This ring is the soft face on which a gas valve shuts. It sits in a stainless pocket of Ø12, whose floor is the datum, around a Ø7 gas hole. The pocket's wall is 0.5 mm thick, ends 1.7 mm above the floor and can be folded inwards. A steel button with a crown of 50 mm radius presses three 0.1 mm metal foils onto the ring with about 470 N, and the contact must lie 2.2 mm above the floor within 0.02 mm, since that height sets the valve's lift. The gas is pure nitrogen, argon or hydrogen at up to 1.0 MPa, between -40 and 80 °C. 5,000 are needed a year.

With 470 N on a narrow ring, the plastic must resist creep and stay clean in pure gas, so it is PCTFE, turned from rod. It is faced underneath in a second set-up, because both faces seal.

The crown runs from Ø8.4 to Ø9.8, which is 20 mm² and gives 23 MPa, far above the gas pressure. It is dished by 0.06 mm across its width to follow the button's 50 mm radius, so the whole width bears and not just one edge.

The foot is Ø12.08, a press fit of 0.08 mm. Cooling to -40 °C shrinks the plastic only about 0.04 mm more than the steel, so it stays tight. Above the 0.8 mm foot a cone narrows to Ø11.2, and the folded wall bears on it. The crown stands 0.5 mm clear of that wall. A small chamfer under the foot helps it into the pocket.

The model, in FreeCAD:

```python
"""Seat."""

import math

import FreeCAD as App
import Part
from FreeCAD import Vector

SMALL_EDGE = 0.2
ORIFICE_D = 7
SEAT_D = 12
SEAT_H = 2.2
SEAT_FOOT = 0.8
SEAT_GRIP = 0.08
SHOULDER_D, SHOULDER_H, CROWN_ID, CROWN_D = 11.2, 1.8, 8.4, 9.8
BUTTON_R = 50


def sag(d):
    """How far the button's crown has risen at this diameter."""
    return BUTTON_R - math.sqrt(BUTTON_R**2 - d**2 / 4)


CROWN_LOW = SEAT_H - sag(CROWN_D) + sag(CROWN_ID)


def turned(*corners):
    """A section of (diameter, z) corners, revolved about the z axis."""
    points = [Vector(d / 2, 0, z) for d, z in corners]
    section = Part.Face(Part.makePolygon(points + points[:1]))
    return section.revolve(Vector(0, 0, 0), Vector(0, 0, 1), 360)


# The crown is dished to the button, so that all its width bears
seat = turned((ORIFICE_D, 0), (SEAT_D + SEAT_GRIP - 2 * SMALL_EDGE, 0), (SEAT_D + SEAT_GRIP, SMALL_EDGE),
              (SEAT_D + SEAT_GRIP, SEAT_FOOT), (SHOULDER_D, SHOULDER_H), (CROWN_D, SEAT_H),
              (CROWN_ID, CROWN_LOW), (ORIFICE_D, SHOULDER_H))

result = seat
Part.show(result)
```
